This plate carries a treadmill's scissor lift and tilts 8° each way about an axis 58 mm below its top, at y = 360 (y from the frame's front, x from the plate's middle). On top go three guide rails, 15 × 280 mm, at x −128, 0 and 128 from y = 180, 100 and 180, with M4 screws every 60 mm from 20 and two 4 mm dowels each, and pivot feet at (±155.5, 530) and (30, 690); below hang feet at (±170, 360) and a lever at (0, 360) with M6 threads at 44.5 × 80. Each foot has four M6 at 24 × 64 and two 6 mm dowels. The two feet at y = 530 together press down with 4.3 kN in a stumble; a control box stands left of x = −196, and a power supply fills x below −95, y 650 to 766, up to 55 mm under the plate's top. Ten a year, indoors.

Behind the tilt axis the plate is a cantilever. The rear feet give 4,300 × 170 = 731 N m at the axis. A 12 mm plate, 380 wide, sees about 80 MPa there, a third of 6061-T6's yield. The same 12 mm gives the M6 threads two diameters.

Laser cutting makes the outline; threads and dowel holes are drilled, tapped and reamed afterwards. The lever's screws are countersunk from above, so nothing stands in the lift's way.

The left rear corner is cut away, to x = −70 from y = 610 and to x = −50 from y = 680. At 8° the plate's underside at y = 745 sinks 54 mm, to 66 below the level top face. The supply reaches up to 55, so a full rectangle would strike it.

The left edge, at x = −190, passes the control box by 6 mm.

The model, in FreeCAD:

```python
"""Base plate."""

import FreeCAD as App
import Part
from FreeCAD import Vector

SIDES = (-1, 1)
CLEARANCE = {3: 3.4, 4: 4.5, 5: 5.5, 6: 6.6, 8: 9}
COUNTERSINK = {5: 11.2, 6: 13.4}  # ISO 10642 heads
BLOCK_DOWEL, RAIL_DOWEL = (6, 16), (4, 12)  # ISO 2338, pressed into reamed holes
PITCH_Y = 360
STAND_X = 170
BLOCK_HOLES = (24, 64)
BLOCK_DOWELS = [(side * BLOCK_HOLES[0] / 2, side * 14) for side in SIDES]  # the first places the block by a reamed hole, the second clocks it by a slot
RAIL_W = 15
RAIL_PITCH = 60
RAIL_END = 20
RAIL_LENGTHS = {"Base rail": 280, "Tray rail": 160}
RAIL_DOWEL_END = 10
BASE_T = 12
BASE_W = 380
BASE_FRONT, BASE_SHOULDER, BASE_STEP, BASE_REAR = 80, 610, 680, 745
BASE_STEP_XS = (-70, -50)
INNER_LINK_X, OUTER_LINK_X = 128, 155.5
FIXED_Y = 530
BASE_RAILS = [(-INNER_LINK_X, 180), (0, 100), (INNER_LINK_X, 180)]  # x and front end
ROD_X = 30
ACTUATOR_PIN_Y = 690
LEVER_EAR = 19
LEVER_GAP = 25.5
LEVER_HOLES = (LEVER_GAP + LEVER_EAR, 80)


def grid(dx, dy):
    return [(i * dx / 2, j * dy / 2) for i in SIDES for j in SIDES]


def rail_holes(name):
    return list(range(RAIL_END, RAIL_LENGTHS[name], RAIL_PITCH))


def rail_dowels(name):
    return [((RAIL_W + RAIL_DOWEL[0]) / 2, y) for y in (RAIL_DOWEL_END, RAIL_LENGTHS[name] - RAIL_DOWEL_END)]


def hole(x, y, d):
    return Part.makeCylinder(d / 2, BASE_T + 2, Vector(x, y, -BASE_T - 1))


def countersunk(x, y, d):
    r = COUNTERSINK[d] / 2
    cone = Part.makeCone(0, r, r, Vector(x, y, -r))  # 90 degrees
    return hole(x, y, CLEARANCE[d]).fuse(cone)


def block_holes(blocks):
    return [(x + dx, y + dy) for x, y in blocks for dx, dy in grid(*BLOCK_HOLES)]


def block_dowels(blocks, up):
    """Up is 1 for pivot blocks that stand, and -1 for those that hang."""
    return [(x + dx, y + up * dy) for x, y in blocks for dx, dy in BLOCK_DOWELS]


BASE_RAIL_HOLES = [(x, front + y) for x, front in BASE_RAILS for y in rail_holes("Base rail")]
BASE_BLOCKS = [(side * OUTER_LINK_X, FIXED_Y) for side in SIDES] + [(ROD_X, ACTUATOR_PIN_Y)]
HANGERS = [(side * STAND_X, PITCH_Y) for side in SIDES]
BASE_RAIL_DOWELS = [(x + dx, front + y) for x, front in BASE_RAILS for dx, y in rail_dowels("Base rail")]
BASE_BLOCK_DOWELS = block_dowels(BASE_BLOCKS, 1) + block_dowels(HANGERS, -1)
LEVER_SCREWS = [(x, PITCH_Y + y) for x, y in grid(*LEVER_HOLES)]

half, (first, second) = BASE_W / 2, BASE_STEP_XS
corners = [(-half, BASE_FRONT), (half, BASE_FRONT), (half, BASE_REAR), (second, BASE_REAR), (second, BASE_STEP), (first, BASE_STEP), (first, BASE_SHOULDER), (-half, BASE_SHOULDER)]
outline = Part.makePolygon([Vector(x, y, -BASE_T) for x, y in corners + corners[:1]])
plate = Part.Face(outline).extrude(Vector(0, 0, BASE_T))
upright = [e for e in plate.Edges if abs(e.CenterOfMass.z + BASE_T / 2) < 0.001]
plate = plate.makeFillet(6, upright)

holes = [hole(x, y, 4) for x, y in BASE_RAIL_HOLES]
holes += [hole(x, y, 6) for x, y in block_holes(BASE_BLOCKS + HANGERS)]
holes += [hole(x, y, RAIL_DOWEL[0]) for x, y in BASE_RAIL_DOWELS]
holes += [hole(x, y, BLOCK_DOWEL[0]) for x, y in BASE_BLOCK_DOWELS]
holes += [countersunk(x, y, 6) for x, y in LEVER_SCREWS]

result = plate.cut(holes)
Part.show(result)
```
